- Outer race of a self-aligning ball bearing for a 50 mm conveyor shaft.
- Datum: the ball plane.
- Balls: ten of 12.7 mm on a 70 mm circle, with 0.02 mm radial play.
- Housing: spherical seat, 90 H7. The ring enters edgewise through slots 29 mm wide, then swivels 2 degrees.
- Grease arrives in a 4 mm wide groove round the seat, centred 6.4 mm to one side.
- A 3 × 4 mm spring pin, 6.5 mm to the other side, must stand about 1.3 mm out of the sphere.
- Cage: 76.5 mm outside.
- Seals: rubber rims 81.8 mm across, lying between 8 and 10 mm each side. Outside them turns a 79.5 mm disc.
- Radial load 4.2 kN at 300 rpm. 2,000 a year.

Rolling contact calls for 100Cr6, hardened through and ground. The ring is turned from tube, and its holes are drilled while it is soft.

The outside is a 90 mm sphere cut to 24 mm wide, which passes the 29 mm slots. The groove's radius is 6.5 mm, 51% of the ball's diameter, and 3.6 mm of steel remains behind it. The shoulders are 78 mm across, 0.75 mm clear of the cage all round.

From 8 mm outward the bore opens to 80.5 mm, which clears the turning disc by 0.5 mm a side. An 81.3 mm groove between 8 and 10 mm holds each seal's rim with 0.25 mm of squeeze.

The 1.5 mm grease hole sits at 6.4 mm, on the plain shoulder between the raceway's edge at 5.0 and the seal at 8. Swivelling moves it 1.6 mm, so its centre stays over the housing's groove. The pin's hole is blind and leaves the shoulder whole.

The model, in OpenSCAD:

```openscad
// Outer ring.

$fn = 96;

OUTER_D = 90;
OUTER_W = 24;
RECESS_D = 80.5;
// each seal snaps into a groove
SHOULDER_D = 78;
RECESS_Z = 8;
SNAP_D = 81.3;
SNAP_R = 0.5;
BALL_D = 12.7;
BALL_CIRCLE = 70;
RACE_R = 6.5;
RADIAL_PLAY = 0.02;
OUTER_RACE = (BALL_CIRCLE + BALL_D + RADIAL_PLAY) / 2 - RACE_R;
// grease hole
FEED_D = 1.5;
FEED_Z = 6.4;
STOP_D = 3;
STOP_L = 4;
STOP_TIP = 45.8;
STOP_Z = -6.5;
STOP_ANGLE = 70;
SEAL_RIM = 2;
RING_FN = 180;

module seal_seat() {
    translate([0, RECESS_Z]) {
        square([RECESS_D / 2, OUTER_W]);
        hull() {
            square([SNAP_D / 2 - SNAP_R, SEAL_RIM]);
            translate([0, SNAP_R])
                square([SNAP_D / 2, SEAL_RIM - SNAP_R]);
            translate([SNAP_D / 2 - SNAP_R, SNAP_R])
                circle(SNAP_R);
        }
    }
}

module section() {
    difference() {
        intersection() {
            circle(d = OUTER_D, $fn = RING_FN);
            translate([SHOULDER_D / 2, -OUTER_W / 2])
                square([OUTER_D, OUTER_W]);
        }
        for (side = [0, 1])
            mirror([0, side, 0])
                seal_seat();
        translate([OUTER_RACE, 0])
            circle(RACE_R);
    }
}

module ring() {
    difference() {
        rotate_extrude($fn = RING_FN)
            section();
        translate([0, OUTER_D / 2, FEED_Z])
            rotate([90, 0, 0])
                cylinder(d = FEED_D, h = BALL_D);
        rotate([0, 0, STOP_ANGLE])
            translate([STOP_TIP - STOP_L, 0, STOP_Z])
                rotate([0, 90, 0])
                    cylinder(d = STOP_D, h = STOP_L);
    }
}

ring();
```
